- The sliding shell of a trumpet valve. It carries three air passages past the ports of a casing with a 16.6 mm bore.
- Heights run down the casing from one datum, with the valve up. Stroke: 16 mm down.
- Passage mouths, by height and angle: 66.5 at 160° to 74 at 30°; 50.5 at 160° to 38 at 270°; 58 at 270° to 58 at 30°. The passage tubes are 12.3 mm outside.
- Casing ports, 12.6 mm: heights 54, 66.5 and 74.
- Above: a barrel seats on the shell's end at height 27, with a 15.55 mm plug 2.5 mm long. Below: a 15.55 mm disc, 0.8 mm thick.
- The casing's floor is at 105.5.
- Breath at 0.2 bar; condensate, oil. Must be told from its two sister valves.
- 4,000 a year.

Only an oil film seals this piston, so I grind it to 16.57 mm, 0.03 mm under the bore. Stainless 304 stands up to condensate and costs less than nickel-copper alloy. It is a tube with a 15.6 mm bore, because its mass has to start and stop at every note.

The shell runs from 27 to 87. Pressed down, its top still covers 4.7 mm above the highest casing port; at rest, its foot covers 6.7 mm below the lowest. At the bottom of the stroke it stays 2.5 mm off the floor.

The six holes are milled at 12.35 mm, each along its own passage, 0.05 mm over the tubes to leave room for braze. Sloping holes come out longer than they are wide: the closest two of different passages reach 6.9 and 7.8 mm toward each other over 16 mm, which leaves a land of 1.3 mm. The level passage's own two mouths come closer: 1.0 mm at the skin, on a strip at most 0.2 mm thick at its narrowest, because the holes meet behind it. That strip is fragile until the passage tube is brazed in behind it, but it parts only two ends of the same passage. Grinding follows the brazing. Both ends have 0.25 mm chamfers, and one shallow ring marks the first valve.

CAD program (CadQuery, mm):

```python
"""First piston."""

from math import cos, radians, sin
import cadquery as cq

x_upper, slide_span = 54, 20  # the loop ports of each valve
x_lower = x_upper + slide_span
x_link, x_inlet = 66.5, 65
link_lean, tail_lean, second_lean = 20, 30, 20
ports = (((x_link, 180 - link_lean), (x_lower, tail_lean), 270),
         ((x_link, link_lean), (x_lower, 180 - link_lean), 270 + second_lean),
         ((x_inlet, 270), (x_lower, link_lean), 180))
solder_play = 0.05
ring_line_w = 0.5
ring_line_depth = 0.1
stroke = 16
casing_d = 19.5
casing_bore = 16.6
piston_d, piston_bore, piston_top, piston_bottom = casing_bore - 0.03, 15.6, 27, 87  # a hollow shell, sealed by its oil film
liner_d = 12.3
knees = (1.5, 0.5, 1.5)
piston_marks = (85.5, 84.5, 83.5)  # one, two or three rings tell the pistons apart


def groove(d, z, width, depth):
    return cq.Workplane("XY", origin=(0, 0, z)).circle(d / 2 + 1).circle(d / 2 - depth).extrude(width)


def around(x, angle, r):
    return cq.Vector(r * cos(radians(angle)), r * sin(radians(angle)), x)


def casing_ports(valve):
    middle, low, loop = ports[valve]
    return middle, low, (x_upper, loop), (x_lower, loop)


def windway(valve, way):
    """The knee of a windway and its two mouths. Way 0 leads through with the piston up, 1 and 2 to the loop with it down."""
    middle, low, upper, lower = (around(*port, piston_d / 2) for port in casing_ports(valve))
    a, b = (port - cq.Vector(0, 0, stroke * bool(way)) for port in ((middle, low), (middle, upper), (low, lower))[way])
    out = cq.Vector(a.x + b.x, a.y + b.y, 0).normalized()
    return out * knees[way] + cq.Vector(0, 0, (a.z + b.z) / 2), (a, b)


piston_chamfer, port_d = 0.25, liner_d + solder_play
valve = 0

result = (
    cq.Workplane("XY", origin=(0, 0, piston_top))
    .circle(piston_d / 2)
    .extrude(piston_bottom - piston_top)
    .faces("|Z")
    .edges()
    .chamfer(piston_chamfer)
    .faces(">Z")
    .workplane()
    .hole(piston_bore)
)
for x in piston_marks[:valve + 1]:
    result = result.cut(groove(piston_d, x, ring_line_w, ring_line_depth))
for knee, mouths in (windway(valve, way) for way in range(3)):
    for mouth in mouths:
        bore = cq.Workplane(cq.Plane(origin=knee, normal=mouth - knee)).circle(port_d / 2).extrude(casing_d)
        result = result.cut(bore)
```
